Inside a plasma chamber, four live shelves take their power from one upright conductor near the back wall. Please design it; we need 60 a year.

Heights are from the chamber's middle, all on one vertical line. Spring sockets for the shelves' plugs sit at -173.5, -61.5, +50.5 and +162.5 mm. They have an M10 x 1 thread 12 mm long and a 13 mm hexagonal collar that seats in front. Two ceramic posts, 20 mm across with an M6 thread, stand at -140 and +140 mm. The 12 mm feed rod, also tapped M6, arrives at +80 mm. The conductor's rear face lies 30 mm in front of the earthed wall.

It carries the output of a 600 W generator at 13.56 MHz, in oxygen or argon at low pressure. Keep live metal 8 mm from earth. A shelf may push a socket with an estimated 30 N.

At 13.56 MHz the current runs in the outer few hundredths of a millimetre, so a solid section gains nothing electrically. The mechanical joints set the size.

The bar is 12 mm thick to give the sockets their full thread. It is 25 mm wide, which covers the 20 mm ceramic posts, and 366 mm long, which puts 15 mm of metal beyond the centre of each end socket. A 30 N push midway between the posts bends it by 30 x 280³ / (48 x 70 000 x 3600) = 0.05 mm, so the sockets stay in line.

6061-T6 conducts well, takes clean threads and stands the plasma. One bar a machine is quickly milled from flat stock. Three plain 6.6 mm holes take the M6 screws to the posts and the feed rod.

The corners are rounded to 10 mm and the outer edges bevelled by 1 mm, because a sharp live edge invites arcs.

The part in OpenSCAD (millimetres):

```openscad
// Live bar.

$fn = 96;

LEVELS = 8;
PITCH = 56;
SHELF_LIP = 16;
TRAY_RIM = 6;
SHELF_ZS = [for (k = [0 : LEVELS]) (k - LEVELS / 2) * PITCH + (SHELF_LIP - TRAY_RIM) / 2];  // top faces
MOUNT_Z = 140;
BUS_W = 25;
BUS_T = 12;
BUS_R = 10;
PIN_DROP = 10.5;
BUS_CHAMFER = 1;
SOCKET_D = 10;
FEED_Z = 80;
CLEARANCE_M6 = 6.6;  // ISO 273, medium
eps = 0.01;

// Extrudes an XZ profile along +y.
module prism(start, end) {
    translate([0, end, 0])
        rotate([90, 0, 0])
            linear_extrude(end - start)
                children();
}

module oblong(w, h, r) {
    offset(r = r)
        square([w - 2 * r, h - 2 * r], center = true);
}

module bore(d, z) {
    prism(-eps, BUS_T + eps)
        translate([0, z])
            circle(d = d);
}

module bus_bar(shelves, screws) {
    first = shelves[0];
    last = shelves[len(shelves) - 1];
    length = last - first + 30;

    difference() {
        translate([0, 0, -PIN_DROP + (first + last) / 2])
            hull() {
                prism(BUS_CHAMFER, BUS_T - BUS_CHAMFER)
                    oblong(BUS_W, length, BUS_R);
                // against arcing
                prism(0, BUS_T)
                    oblong(BUS_W - 2 * BUS_CHAMFER, length - 2 * BUS_CHAMFER, BUS_R - BUS_CHAMFER);
            }
        for (z = shelves)
            bore(SOCKET_D, z - PIN_DROP);
        for (z = screws)
            bore(CLEARANCE_M6, z);
    }
}

bus_bar([for (k = [1 : 2 : LEVELS]) SHELF_ZS[k]], [-MOUNT_Z, FEED_Z, MOUNT_Z]);
```
